A hydraulic motor on a sliding plate tensions a chain. Your part is welded to the outer face of the wall that the motor hangs on. It backs up the clamp bolts and holds up two lifting screws.

Datum: the motor's axis at the wall's outer face. The wall is 10 mm thick and ends 109 mm above the axis. The motor's 100 mm nose comes through and travels 5 mm down and 22 mm up. Four M12 clamp bolts pass at 100 mm each side, 38 mm below and 62 mm above. Two M16 screws rise 30 mm each side of centre, 43 mm inboard of the datum face, from a lug whose top is at 133 mm. The sliding plate, 15 mm thick, lies on the wall's inner face and reaches 142 mm. The screws' ends reach 208 mm, and their nuts, 20 mm high, must sit on your part with the motor 5 mm down.

The clamp's friction carries most of the chain's pull. Allow for 15 kN down on the two screws together. 300 a year, outdoors.

The screws hang inboard of the wall and the weld is outboard, so the part has to reach over the wall's top. One folded plate does that: an upright 234 mm wide and a flange 68 mm deep overall. It is laser cut from 8 mm S355 and folded with a 12 mm inside radius.

The flange's top is at 183 mm. With the motor 5 mm down the screws end at 203 mm, just through the nuts. With it 22 mm up, 20 mm is still left between lug and flange, and 11 mm between the sliding plate and the flange.

The upright above the wall is the weak section. 15 kN at 47 mm from its middle, over 234 x 8² / 6 mm³, gives about 280 MPa against 355 MPa yield. The flange's corners are cut away only beyond the bend, so that section keeps its full width.

The nose window is long enough for the motor's travel, and the clamp bolts, which stay put, get round holes. The screw holes are drilled after folding, because a fold's position varies.

CAD program (CadQuery, mm):

```python
"""Motor bracket. x forward and y up from the motor's axis, z out from the wall's outer face."""

import cadquery as cq

BEND_R = 12
TRAVEL, SLACK = 22, 5  # the motor goes up to tension the chain, down to join it
BRACKET_W, BRACKET_T, BRACKET_FOOT, BRACKET_TOP, BRACKET_LIP, BRACKET_WING = 234, 8, -70, 183, 68, 28
CLAMP_Y, CLAMP_Z, DRAW_X, DRAW_Y = 100, (-38, 62), 43, 30
NOSE_D = 100
M12 = 13.5
M16 = 17.5
CLAMP_BOLTS = [(way * CLAMP_Y, z) for way in (-1, 1) for z in CLAMP_Z]


def nose_window():
    """Lets the motor's nose and its clamp bolts through, about the motor's axis."""
    return (
        cq.Workplane("XY")
        .pushPoints([(0, (TRAVEL - SLACK) / 2)])
        .slot2D(TRAVEL + SLACK + NOSE_D + 6, NOSE_D + 6, 90)
        .extrude(BRACKET_T)
        .pushPoints(CLAMP_BOLTS)
        .circle(M12 / 2)
        .extrude(BRACKET_T)
    )


section = [
    (BRACKET_T, BRACKET_FOOT),
    (BRACKET_T, BRACKET_TOP),
    (BRACKET_T - BRACKET_LIP, BRACKET_TOP),
    (BRACKET_T - BRACKET_LIP, BRACKET_TOP - BRACKET_T),
    (0, BRACKET_TOP - BRACKET_T),
    (0, BRACKET_FOOT),
]
bracket = (
    cq.Workplane("ZY")
    .polyline(section)
    .close()
    .extrude(BRACKET_W / 2, both=True)
    .edges("|X")
    .edges(cq.selectors.NearestToPointSelector((0, BRACKET_TOP, BRACKET_T)))
    .fillet(BEND_R + BRACKET_T)
    .edges("|X")
    .edges(cq.selectors.NearestToPointSelector((0, BRACKET_TOP - BRACKET_T, 0)))
    .fillet(BEND_R)
    .cut(nose_window())
)

lip = cq.Workplane("ZX", origin=(0, BRACKET_TOP, 0))
for way in (-1, 1):
    wing = (
        lip.polyline([
            (BRACKET_T - BRACKET_WING, way * BRACKET_W / 2),
            (BRACKET_T - BRACKET_LIP, way * BRACKET_W / 2),
            (BRACKET_T - BRACKET_LIP, way * 2 * DRAW_Y),
        ])
        .close()
        .extrude(BRACKET_T, both=True)
    )
    bracket = bracket.cut(wing)

draw_holes = (
    lip.pushPoints([(-DRAW_X, -DRAW_Y), (-DRAW_X, DRAW_Y)])
    .circle(M16 / 2)
    .extrude(BRACKET_T, both=True)
)

result = bracket.cut(draw_holes)
```
